- Carries a belt pulley in line with a gearmotor, so that the belt doesn't pull on the gearbox.
- Distances are from the gearbox's face.
- Gearbox shaft: 8 mm, 22 mm long, with a 3 x 3 x 16 key centred at 12 mm. The boss round it is 2.5 mm high.
- First bearing: bore 15, inner ring 17.9 mm outside, from 12 to 17 mm.
- Second bearing: bore 12, from 33.5 to 39.5 mm. A lip in the housing separates the two bearings' outer rings.
- Pulley: bore 12, from 44.5 to 71.5 mm, with a keyway for a 4 x 4 x 16 key; the belt's middle is at 55 mm.
- Torque 6.2 N m, in both directions. Belt pull up to 500 N with its pretension.
- The shaft enters its housing from the gearbox's side.
- 8 a year.

The shaft is a socket at one end and a pulley seat at the other. It starts 4 mm from the gearbox's face, clear of the boss, and is 67.5 mm long.

The socket is reamed to 8 mm, 20 mm deep. Its keyway reaches 5.4 mm from the axis, which leaves 2.1 mm of wall under the 15 mm bearing. The key presses with 6.2 N m / 4 mm = 1,550 N on 13 × 1.2 mm, or 99 N/mm², and reverses. Both points call for steel, so I use C45. The keyway is broached in a blind hole, so a 5 mm cross hole gives the broach somewhere to run out.

Diameters fall from 17 to 15 to 12 mm, so everything slides on from the pulley's end. The 17 mm collar stops the first bearing and a circlip the second, with the housing's lip between them. At the circlip's groove the belt gives 500 N × 15.3 mm = 7.7 N m, or 51 N/mm² on 11.5 mm.

The shaft is turned, then ground on its seats.

CAD program (build123d, mm):

```python
"""Countershaft. z = 0 is its socket's end, 4 mm from the gearbox's face, and z points to the pulley."""

from collections import namedtuple
from build123d import *

AXLE_D = 12
SLIP = 0.03
LEAD_IN = 0.5
COLLAR_W = 1.5
BEARING_W = 6
Circlip = namedtuple("Circlip", "groove slot thickness lug back lug_width gap hole")
AXLE_CLIP = Circlip(11.5, 1.1, 1, 3.3, 1.8, 3.4, 3.3, 1.7)  # DIN 471 12 x 1
GROOVE_D, GROOVE_W = AXLE_CLIP.groove, AXLE_CLIP.slot
KEY_W = 4
KEY_L = 16
KEYWAY_DEPTH = 2.5
WALL_T = 8
OUTER_OUT, INNER_OUT = 143, 67  # the two faces of the drive unit round this shaft, from the robot's centre plane
ROOM_OUT = OUTER_OUT - WALL_T
PULLEY_FACE = 19
PULLEY_FLANGE = 1
PULLEY_HUB_L = 6
PULLEY_L = PULLEY_FACE + 2 * PULLEY_FLANGE + PULLEY_HUB_L
INNER_ROW, OUTER_ROW = (ROOM_OUT - COLLAR_W - n * PULLEY_L for n in (2, 1))
MOTOR_SHAFT_D = 8
MOTOR_KEY_W = 3
CARRIER_L = 39.5
CARRIER_FLANGE_T = 5
MOTOR_FACE = INNER_OUT - CARRIER_FLANGE_T
SOCKET_BEARING_BORE, SOCKET_BEARING_W, SOCKET_BEARING_AT = 15, 5, 12  # 6802; its place is measured from the motor's face
SOCKET_AT, SOCKET_D, SOCKET_DEPTH, SOCKET_KEYWAY, SOCKET_RELIEF_D = 4, 17, 20, 5.4, 5
RISE = (Align.CENTER, Align.CENTER, Align.MIN)
THREAD_PITCH = {2.5: 0.45, 3: 0.5, 4: 0.7, 5: 0.8, 6: 1}
CLEARANCE = {2.5: 2.9, 3: 3.4, 4: 4.5, 5: 5.5, 6: 6.6}
SUNK_HEAD = 2.24  # ISO 10642
Bore = namedtuple("Bore", "kind size at way depth")  # kind: plain or reamed (size is the diameter), clear, sunk, tap (through) or blind (tapped)


def edge_bores(kind, size, points, way, depth):
    return [Bore(kind, size, Vector(p), Vector(way), depth) for p in points]


def bore_diameter(hole):
    return CLEARANCE[hole.size] if hole.kind in ("clear", "sunk") else hole.size


def tap_drill_depth(hole):
    return hole.depth + 3 * THREAD_PITCH[hole.size]


def drill(holes):
    """Cuts the holes into the part that is being built."""
    for shape in dict.fromkeys((h.kind, h.size, h.depth) for h in holes):
        alike = [h for h in holes if (h.kind, h.size, h.depth) == shape]
        hole = alike[0]
        with Locations(*[Plane(h.at, z_dir=h.way) for h in alike]):
            Cylinder(bore_diameter(hole) / 2, hole.depth, align=RISE, mode=Mode.SUBTRACT)
            if hole.kind == "sunk":
                head = SUNK_HEAD * hole.size / 2
                Cone(head, 1, head - 1, align=RISE, mode=Mode.SUBTRACT)
            if hole.kind == "blind":
                Cylinder((hole.size - THREAD_PITCH[hole.size]) / 2, tap_drill_depth(hole), align=RISE, mode=Mode.SUBTRACT)


def span(x0, x1, y0, y1, radius=0, mode=Mode.ADD):
    """A rectangle between limits, in the sketch that is being built."""
    with Locations(((x0 + x1) / 2, (y0 + y1) / 2)):
        RectangleRounded(x1 - x0, y1 - y0, radius, mode=mode) if radius else Rectangle(x1 - x0, y1 - y0, mode=mode)


def turned(profile, mode=Mode.ADD):
    """Revolves (radius, z) corners about z, in the part that is being built."""
    with BuildSketch(Plane.XZ) as section:
        Polygon(*profile, align=None)
    revolve(section.sketch, Axis.Z, mode=mode)


SOCKET_BEARING_END = SOCKET_BEARING_AT + SOCKET_BEARING_W
COUNTER_START = MOTOR_FACE + SOCKET_AT
COUNTER_L, COUNTER_COLLAR, COUNTER_SEAT_END = OUTER_ROW + PULLEY_L - COUNTER_START, SOCKET_BEARING_AT - SOCKET_AT, SOCKET_BEARING_END - SOCKET_AT
COUNTER_STEP, COUNTER_GROOVE = CARRIER_L - SOCKET_AT - BEARING_W - 0.5, CARRIER_L - SOCKET_AT + 0.2
SOCKET_RELIEF_Z = SOCKET_DEPTH - SOCKET_RELIEF_D / 2
COUNTERSHAFT_HOLES = edge_bores("plain", SOCKET_RELIEF_D, [(SOCKET_BEARING_BORE / 2, 0, SOCKET_RELIEF_Z)], (-1, 0, 0), SOCKET_BEARING_BORE / 2 - 2)  # the broach runs out here


def keyways(places, width=KEY_W):
    with BuildSketch() as slots:
        with Locations(*[(0, z) for z in places]):
            SlotOverall(KEY_L, width, rotation=90)
    return slots.sketch


def countershaft_keyway():
    return keyways([COUNTER_L - PULLEY_L / 2])


r, slip, seat, bore = AXLE_D / 2, (AXLE_D - SLIP) / 2, SOCKET_BEARING_BORE / 2, MOTOR_SHAFT_D / 2
with BuildPart() as shaft:
    turned([(0, SOCKET_DEPTH), (bore, SOCKET_DEPTH), (bore, 0.3), (bore + 0.3, 0), (SOCKET_D / 2, 0), (SOCKET_D / 2, COUNTER_COLLAR), (seat, COUNTER_COLLAR), (seat, COUNTER_SEAT_END),
            (seat - SLIP, COUNTER_SEAT_END), (seat - SLIP, COUNTER_STEP - LEAD_IN), (seat - SLIP - LEAD_IN, COUNTER_STEP), (r, COUNTER_STEP), (r, COUNTER_GROOVE), (GROOVE_D / 2, COUNTER_GROOVE),
            (GROOVE_D / 2, COUNTER_GROOVE + GROOVE_W), (slip, COUNTER_GROOVE + GROOVE_W), (slip, COUNTER_L - LEAD_IN), (slip - LEAD_IN, COUNTER_L), (0, COUNTER_L)])
    Cylinder(bore - 0.1, SOCKET_DEPTH + 0.7, align=RISE, mode=Mode.SUBTRACT)  # drilled deeper than reamed
    extrude(Plane.YZ.offset(r - KEYWAY_DEPTH) * countershaft_keyway(), amount=KEYWAY_DEPTH, mode=Mode.SUBTRACT)
    with BuildSketch():
        span(0, SOCKET_KEYWAY, -MOTOR_KEY_W / 2, MOTOR_KEY_W / 2)
    extrude(amount=SOCKET_RELIEF_Z, mode=Mode.SUBTRACT)
    drill(COUNTERSHAFT_HOLES)

result = shaft.part
```
